Two servos drive a robot's wrist from inside its forearm, and this part holds them and houses their first gear stage in grease. From the forearm's roll axis, the two output shafts lie 85 mm out, one 21 up and one 15 down. Each has a 26-tooth wheel, module 1 and 10 mm wide, on 12 × 18 × 4 mm bearings; a separate cover holds the front pair.

The motors are 40 mm square with a 30 mm pilot, two M4 holes on a 46 mm circle and an 18-tooth pinion. Peak torque is 1.7 N m. The forearm's face is 52 mm out, with four M4 threads, 18 mm apart lengthwise and 95 across, and two 4 mm dowels midway, also 95 apart. Its trough is 87 mm wide and at least 47 deep, or 53 over the middle 72. Build rate: 1,500 a year.

Gear centres and bearing seats must agree closely, so the part is milled from 6061-T6 plate. It is 28 mm thick: a 15 mm floor holds the motors' pilots and the rear bearings, and a room 13 mm deep takes the gears.

Centre distance is (18 + 26) / 2 = 22 mm. The motors sit 21 mm above and below the axis, which leaves 2 mm between their frames, and 63 and 63.8 mm out to keep that distance. Peak tooth force is 1.7 / 0.009 = 190 N, light for this floor.

The body is 81 mm wide and reaches 103 mm out, 3 mm clear of the trough's sides, 2 of its floor and 1 of the floor's steps. Ears 12 mm thick rest on the forearm's face, with 4.03 mm holes over its dowels. O-ring grooves seal the motors. Two threaded ports let grease in and out, and the front face has threads and dowel holes for the cover.

The model, in build123d:

```python
"""Motor bracket."""

from collections import namedtuple
from math import cos, radians, sin, sqrt
from build123d import *

def polar(d, *angles):
    return [(d / 2 * cos(radians(a)), d / 2 * sin(radians(a))) for a in angles]


def corners(width, height, x=0, y=0):
    return [(x + i * width / 2, y + j * height / 2) for i, j in ((1, 1), (-1, 1), (-1, -1), (1, -1))]


def tip(gear):
    return gear.module * (gear.teeth + 2)


Bolts = namedtuple("Bolts", "size length grip spots z way", defaults=(0, 1))
Gear = namedtuple("Gear", "module teeth z0 z1")
Ring = namedtuple("Ring", "bore outer width")
Thread = namedtuple("Thread", "pitch head socket clearance counterbore")
METRIC = {3: Thread(0.5, 5.5, 2.5, 3.4, 6.2), 4: Thread(0.7, 7, 3, 4.5, 7.6), 5: Thread(0.8, 8.5, 4, 5.5, 9.5), 6: Thread(1, 10, 5, 6.6, 11),
          8: Thread(1.25, 13, 6, 9, 14), 10: Thread(1.5, 16, 8, 11, 17.5), 12: Thread(1.75, 18, 10, 13.5, 20), 16: Thread(2, 24, 14, 18, 26)}
LEAD_IN = 0.5
PRESS = 0.012
GROOVE = (2, 1.15)
B6701 = Ring(12, 18, 4)
PLUG_THREAD, PLUG_SEAT, PLUG_BORE = Bolts(10, 8, 0, [(0, 0)]), 14, 8.5
SMALL_DOWEL = (4, 10)
DOWEL_SLIP = 0.03
SMALL_SLIP_HOLE = SMALL_DOWEL[0] + DOWEL_SLIP
UP = Location()
RIGHT = Location(Plane.XZ)
AHEAD = Location(Plane.YZ)
FLIP = Rot(180, 0, 0)
WRIST_PINION = Gear(1, 18, -26, -16)
SHAFT_WHEEL = Gear(1, 26, 396, 406)
Servo = namedtuple("Servo", "frame length pilot shaft mount sockets")  # sockets: the mouths for power and encoder
SERVO_40 = Servo(40, 140, 30, 8, Bolts(4, 12, 5, polar(46, 135, 315)), [Pos(30, y, 24) for y in (3, -13)])  # its plugs lie along it
BEAM_IN = 52
SHAFT_OUT, SHAFT_OFF, SERVO_OFF, BULKHEAD, GEAR_FLOOR, BULKHEAD_FRONT = 85, (21, -15), (21, -21), 380, 395, 408
GEAR_CASE_IN = 40
GEAR_CASE_OUT = 103
GEAR_CASE_HALF = 40.5
WRIST_CENTRES = WRIST_PINION.module * (WRIST_PINION.teeth + SHAFT_WHEEL.teeth) / 2
SERVO_OUT = [SHAFT_OUT - sqrt(WRIST_CENTRES ** 2 - (servo - shaft) ** 2) for servo, shaft in zip(SERVO_OFF, SHAFT_OFF)]
SHAFT_SPOTS, SERVO_SPOTS = [(-SHAFT_OUT, off) for off in SHAFT_OFF], [(-out, off) for out, off in zip(SERVO_OUT, SERVO_OFF)]
SHAFTS = [AHEAD * Pos(*at) for at in SHAFT_SPOTS]
SERVOS = [AHEAD * Pos(*at, BULKHEAD) * FLIP for at in SERVO_SPOTS]
SERVO_BOLTS = [SERVO_40.mount, SERVO_40.mount._replace(spots=[(x, -y) for x, y in SERVO_40.mount.spots])]
WRIST_MOTOR_RING = 34.5  # mean diameter of the O-ring under each motor
GEAR_POCKETS = [(30, SHAFT_SPOTS), (23, SERVO_SPOTS), (26, [(-65, 0)])]
GEAR_COVER_BOLTS = Bolts(4, 14, 6, [(-97, 3), (-71, 35.5), (-71, -35.5), (-46, 0)], BULKHEAD_FRONT)
GEAR_COVER_DOWELS = [(-46, -20), (-46, 20)]
WHEEL_RELIEF = 16.5
GEAR_PORTS = [Pos(400, -GEAR_CASE_IN, z) * Rot(-90, 0, 0) for z in (-32, 32)]
BULKHEAD_BOLTS = Bolts(4, 20, BEAM_IN - GEAR_CASE_IN, corners(18, 95, (BULKHEAD + BULKHEAD_FRONT) / 2), BEAM_IN, -1)
BULKHEAD_DOWELS = [((BULKHEAD + BULKHEAD_FRONT) / 2, z) for x, z in BULKHEAD_BOLTS.spots[1:3]]


def outline(frame, points, z=0):
    """A sketch through corners (x, y) or (x, y, radius)."""
    with BuildSketch(Plane(frame).offset(z)) as sketch:
        turn = sum(a[0] * b[1] - a[1] * b[0] for a, b in zip(points, points[1:] + points[:1]))
        Polygon(*[p[:2] for p in (points if turn > 0 else points[::-1])], align=None)
        for x, y, radius in (p for p in points if len(p) == 3):
            fillet(sketch.vertices().sort_by_distance((x, y, 0))[0], radius)
    return sketch.sketch


def prism(frame, points, z0, z1, taper=0, mode=Mode.ADD):
    """An outline extruded from z0 to z1, narrowing by taper on the way."""
    start = frame * Pos(0, 0, z0)
    if z1 < z0:
        start, points = start * FLIP, [(p[0], -p[1], *p[2:]) for p in points]
    with BuildPart() as solid:
        extrude(outline(UP, points), amount=abs(z1 - z0), taper=taper)
    add(start * solid.part, mode=mode)


def broken(profile, size=LEAD_IN):
    """A profile of (diameter, z) as (radius, z), with its square outside corners chamfered; a third number is that corner's own chamfer."""
    points = [Vector(p[0] / 2, p[1]) for p in profile]
    turn = sum(a.cross(b).Z for a, b in zip(points, points[1:] + points[:1]))
    result = []
    for k, here in enumerate(points):
        back, on = points[k - 1] - here, points[(k + 1) % len(points)] - here
        square = abs(back.dot(on)) < 1e-6 and on.cross(back).Z * turn > 0 and here.X > 0 and min(back.length, on.length) > 2.5 * size
        cut = profile[k][2] if len(profile[k]) == 3 else size * square
        result += [here + back.normalized() * cut, here + on.normalized() * cut] if cut else [here]
    return [(p.X, p.Y) for p in result]


def turned(profile, frame=UP, edge=LEAD_IN, mode=Mode.ADD):
    revolve(outline(frame * RIGHT, broken(profile, edge)), Axis(frame), mode=mode)


def annulus(ring, z=0):
    return [(ring.bore, z), (ring.outer, z), (ring.outer, z + ring.width), (ring.bore, z + ring.width)]


def rod(frame, d, z0, z1, spots=((0, 0),), mode=Mode.ADD):
    with Locations([frame * Pos(x, y, (z0 + z1) / 2) for x, y in spots]):
        Cylinder(d / 2, abs(z1 - z0), mode=mode)


def hole(frame, d, z0, z1, spots=((0, 0),)):
    rod(frame, d, z0, z1, spots, Mode.SUBTRACT)


def seat(frame, d, mouth, floor):
    """A bore with a lead-in at its mouth."""
    inward = LEAD_IN if floor > mouth else -LEAD_IN
    turned([(0, mouth), (d + 2 * LEAD_IN, mouth), (d, mouth + inward), (d, floor), (0, floor)], frame, 0, Mode.SUBTRACT)


def groove(frame, d, face, way):
    """An O-ring's groove in a flat face."""
    turned(annulus(Ring(d - GROOVE[0], d + GROOVE[0], way * GROOVE[1]), face), frame, 0, Mode.SUBTRACT)


def thread_depth(bolts):
    return round(bolts.length - bolts.grip + 1.5 * METRIC[bolts.size].pitch + 0.5)


def tapped(bolts, frame=UP):
    pitch, end = METRIC[bolts.size].pitch, bolts.z - bolts.way * thread_depth(bolts)
    hole(frame, bolts.size, bolts.z, end, bolts.spots)
    hole(frame, round(bolts.size - pitch + 0.01, 1), end, end - bolts.way * 2 * pitch, bolts.spots)


def cleared(bolts, frame=UP, sunk=0):
    thread, head = METRIC[bolts.size], bolts.z + bolts.way * bolts.grip
    hole(frame, thread.clearance, bolts.z, head, bolts.spots)
    if sunk:
        hole(frame, thread.counterbore, head, head + bolts.way * sunk, bolts.spots)


def port(frame, depth, spot_face=4):
    """A lubricant plug's seat and thread, and the passage under it."""
    if spot_face:
        hole(frame, PLUG_SEAT, 0, spot_face)
    tapped(PLUG_THREAD, frame)
    turned([(0, 0), (PLUG_BORE, 0), (PLUG_BORE, -depth), (0, -depth - 0.3 * PLUG_BORE)], frame, 0, Mode.SUBTRACT)


def dowelled(frame, z, way, spots):
    hole(frame, SMALL_DOWEL[0], z, z + way * (SMALL_DOWEL[1] / 2 + 1), spots)


def gear_case_outline(*inner):
    side = [(-GEAR_CASE_OUT, GEAR_CASE_HALF, 17), *inner]
    return side + [(p[0], -p[1], *p[2:]) for p in side[::-1]]


ear = [(-BEAM_IN, GEAR_CASE_HALF - 0.3, 3.1), (-BEAM_IN, 52), (-GEAR_CASE_IN, 52)]
with BuildPart() as bracket:
    prism(AHEAD, gear_case_outline(*ear), BULKHEAD, BULKHEAD_FRONT)
    for d, spots in GEAR_POCKETS:
        hole(AHEAD, d, GEAR_FLOOR, BULKHEAD_FRONT, spots)
    for servo, shaft, bolts in zip(SERVOS, SHAFTS, SERVO_BOLTS):
        seat(servo, SERVO_40.pilot, 0, -3)
        groove(servo, WRIST_MOTOR_RING, 0, -1)
        hole(servo, tip(WRIST_PINION) + 1, 0, BULKHEAD - GEAR_FLOOR)
        seat(shaft, B6701.outer - PRESS, GEAR_FLOOR, GEAR_FLOOR - B6701.width)
        hole(shaft, WHEEL_RELIEF, GEAR_FLOOR, GEAR_FLOOR - B6701.width - 0.5)
        tapped(bolts, servo)
    for frame in GEAR_PORTS:
        port(frame, 23, 0)
    tapped(GEAR_COVER_BOLTS, AHEAD)
    dowelled(AHEAD, BULKHEAD_FRONT, -1, GEAR_COVER_DOWELS)
    cleared(BULKHEAD_BOLTS, RIGHT)
    hole(RIGHT, SMALL_SLIP_HOLE, GEAR_CASE_IN, BEAM_IN, BULKHEAD_DOWELS)

result = bracket.part
```
